The black lid of a delivery robot closes the column and carries its screen. Datum: floor and vertical axis, x to the rear, mm.

- Cover around you: bore radius 208.5 from z 850, rim at z 878 at the two sides. At the front and rear it is cut away, over some 120 degrees each; there a front panel of radius 201 and the cargo door of radius 190 stand inside your rim, up to z 866.
- Supports: six standoffs end at z 892. Four take M4 screws, at (−58, ±135) and (−150, ±36); two only support you, at (45, ±186).
- Screen frame: 237 × 184, 3 thick. Its outer face starts at (−36, 0, 978) and slopes 21.5 degrees down to the rear. Its four bosses, 6.5 across, point down square to it, 45 and 141 down the slope, ±106 across. The display and the foam seal round it need 144 down the slope × 186 across clear, centred 93 down the slope.
- Hood: covers the front part above z 895. Three clips, 12 wide, at radius 181.5 and 110, 180 and 250 degrees, catch an edge at z 885.
- Loudspeaker: drops in at (−92, 0), body 47 across, four screws on a 42 square.

People lean on it with 200 N. Drinks get spilt. 2,000 a year.

A lid that people lean on and wipe down needs toughness and a good surface, so I use PC-ABS, injection moulded, 3 mm thick.

The round body is 206.5 mm in radius, which leaves 2 mm to the cover. Its rim hangs down to z 858, so at the sides the joint is hidden below the cover's edge, and at the front and rear the rim laps 8 mm over the front panel and the door. At the sides, though, the gap is open upward, 2.8 mm wide at the cover's edge because the body tapers, and a spilt drink runs through it into the robot. The lid therefore gets a self-adhesive closed-cell foam strip on each side, 4 mm thick and 10 wide, die-cut to follow the cover's edge: 220 long from z 868 to 878, then some 50 more round the rim at each end, where the cover's edge falls to the lid's lower edge at z 858. The cover's edge presses it in by about a third, and by half at the ends, where the gap narrows to 2 mm. Both strips are bought and stuck on after moulding, so the model below shows the lid without them. Soapy water on the foam lets it slide past the cover's edge, and not roll up, as the lid is lowered. A glass of water poured over the first fitted lid must show that the four corners stay dry inside. The top lies on all six standoffs, and four M4 screws hold it.

A wedge rises from the top and ends in a ledge 3 mm below the screen's face, so the frame drops in flush. The display window and the 9 mm boss holes are cut straight up and down, although the ledge slopes. The tool can then open vertically without slides.

Ahead of the wedge are a 48 mm speaker hole with four small screw bosses, and three slots for the hood's clips. Beside each slot a rib hangs 7 mm from the top's underside and gives the clip its edge at z 885. The hood covers all these openings.

The model, in CadQuery:

```python
"""Top cap."""

import math
import cadquery as cq

PANEL = 3  # wall thickness
CAP_R, CAP_Z, CAP_TOP, CAP_EDGE = 206.5, 858, 895, 10
POD_R = 184
FACE_TOP, FACE_SLOPE, FACE_W, FACE_L = (-36, 0, 978), 21.5, 236, 185
FACE = cq.Plane(
    origin=FACE_TOP,
    xDir=(math.cos(math.radians(FACE_SLOPE)), 0, -math.sin(math.radians(FACE_SLOPE))),
    normal=(math.sin(math.radians(FACE_SLOPE)), 0, math.cos(math.radians(FACE_SLOPE))),
)
DISPLAY, DISPLAY_AT = (138, 180), 93  # down the slope, across
SCREEN_BOSSES = [(DISPLAY_AT + u, v) for u in (-48, 48) for v in (-106, 106)]
HOOD_CROWN = [(-30, 978.5), (-96, 966), (-170, 929)]
HOOD_SEAM_X = -37.2
HOOD_CLIPS = (110, 180, 250)
CLIP_R = 181.5
CLIP_W = 12
CLIP_CATCH = 10
SPEAKER_X, SPEAKER_CUT, SPEAKER_PITCH = -92, 48, 42
CLEAR = {3: 3.4, 4: 4.5, 5: 5.5, 6: 6.6}
CAP_SCREWS = [(-58, -135), (-58, 135), (-150, -36), (-150, 36)]
SIDES = (-1, 1)
NX = (-1, 0, 0)
PY = (0, 1, 0)
PZ = (0, 0, 1)
NZ = (0, 0, -1)
MERIDIAN = cq.Plane(origin=(0, 0, 0), xDir=NX, normal=PY)  # radius, height


def polar(r, angle, z=0):
    return (r * math.cos(math.radians(angle)), r * math.sin(math.radians(angle)), z)


def grid(dx, dy, about=(0, 0)):
    return [(about[0] + i * dx / 2, about[1] + j * dy / 2) for i in SIDES for j in SIDES]


def pin(d, start, way, length, draft=1):
    """A drafted peg, boss or core pin, `d` across at its start."""
    return cq.Workplane(obj=cq.Solid.makeCone(
        d / 2, d / 2 + length * math.tan(math.radians(draft)), length, cq.Vector(*start), cq.Vector(*way)
    ))


def pod(wall=0):
    """The wedge on the cap: a round foot, the sloping screen face, and the hood's crown ahead of it."""
    inset, z = 0.55 * wall, CAP_TOP - 1 - wall
    corners = (-41, 41, 135, 225, 319)
    foot = cq.Wire.assembleEdges([
        cq.Edge.makeThreePointArc(*(cq.Vector(*polar(POD_R - inset, t, z)) for t in (a, (a + b) / 2, b)))
        for a, b in zip(corners, corners[1:])
    ])
    half, low, high = FACE_W / 2 - inset, FACE_L - inset, inset - 55
    top = (
        cq.Workplane(FACE)
        .moveTo(low, -half)
        .lineTo(low, half)
        .lineTo(high, half)
        .threePointArc((high - 36, 0), (high, -half))
        .close()
        .val()
        .translate(cq.Vector(0, 0, -wall))
    )
    crown = [(x, h - wall) for x, h in HOOD_CROWN]
    above = (
        cq.Workplane("XZ")
        .moveTo(*crown[0])
        .threePointArc(crown[1], crown[2])
        .lineTo(crown[-1][0], 1050)
        .lineTo(crown[0][0], 1050)
        .close()
        .extrude(200, both=True)
    )
    return cq.Workplane(obj=cq.Solid.makeLoft([foot, top], True)).cut(above)


def hood_side(shift, floor):
    """All on the hood's side of its seam, above `floor`."""
    lean = lambda z: HOOD_SEAM_X + shift + (z - FACE_TOP[2]) * math.tan(math.radians(1))
    return (
        cq.Workplane("XZ")
        .polyline([(-250, floor), (lean(floor), floor), (lean(1050), 1050), (-250, 1050)])
        .close()
        .extrude(250, both=True)
    )


def cap_body(wall=0):
    low = CAP_Z - bool(wall)
    start, end = -20, FACE_L + 0.5 - wall
    recess = (
        cq.Workplane(FACE)
        .workplane(offset=-PANEL - wall)
        .moveTo((start + end) / 2, 0)
        .rect(end - start, 300)
        .extrude(30 + PANEL + wall)
    )
    wedge = pod(wall).cut(hood_side(wall, 800)).cut(recess)
    return (
        cq.Workplane(MERIDIAN)
        .polyline([(0, low), (CAP_R - wall, low), (CAP_R - 1.5 - wall, CAP_TOP - wall), (0, CAP_TOP - wall)])
        .close()
        .revolve(360, (0, 0), (0, 1))
        .faces(">Z")
        .edges()
        .fillet(CAP_EDGE - wall)
        .union(wedge)
    )


def cap_openings():
    """Screen window, boss holes, speaker cut-out, screw holes and the slots of the hood's clips."""
    ledge = lambda u, v: FACE.toWorldCoords((u, v, -1.5 * PANEL)).toTuple()[:2]
    z = CAP_TOP - PANEL - 1
    window = (
        cq.Workplane("XY", origin=(0, 0, z))
        .moveTo(*ledge(DISPLAY_AT, 0))
        .rect(DISPLAY[0], DISPLAY[1] + 8)
        .extrude(100)
        .edges("|Z")
        .fillet(2)
    )
    holes = (
        cq.Workplane("XY", origin=(0, 0, z))
        .pushPoints([ledge(*at) for at in SCREEN_BOSSES])
        .circle(4.5)
        .pushPoints([(SPEAKER_X, 0)])
        .circle(SPEAKER_CUT / 2)
        .pushPoints(CAP_SCREWS)
        .circle(CLEAR[4] / 2)
        .extrude(100)
    )
    openings = window.union(holes)
    for a in HOOD_CLIPS:
        slot = cq.Workplane(cq.Plane(polar(CLIP_R - 1.5, a, z), polar(1, a), PZ))
        openings = openings.union(slot.rect(3.2, CLIP_W + 0.6).extrude(100))
    return openings


def clip_keeper(angle):
    """The rib under the cap whose edge a clip of the hood catches."""
    face, root, edge = CLIP_R + 0.1, CAP_TOP - PANEL, CAP_TOP - CLIP_CATCH
    return (
        cq.Workplane(cq.Plane(polar(face + 1.1, angle, root), polar(1, angle), NZ))
        .rect(2.2, CLIP_W + 6)
        .extrude(root - edge, taper=0.5)
    )


bosses = grid(SPEAKER_PITCH, SPEAKER_PITCH, (SPEAKER_X, 0))
cap = cap_body().cut(cap_body(PANEL))
for at in bosses:
    cap = cap.union(pin(6.4, (*at, CAP_TOP - 8), PZ, 6))
for at in bosses:
    cap = cap.cut(pin(2.3, (*at, CAP_TOP + 1), NZ, 10, 0.5))
cap = cap.cut(cap_openings())
for a in HOOD_CLIPS:
    cap = cap.union(clip_keeper(a))

result = cap  # the moulding alone; a foam strip is stuck on each side
```
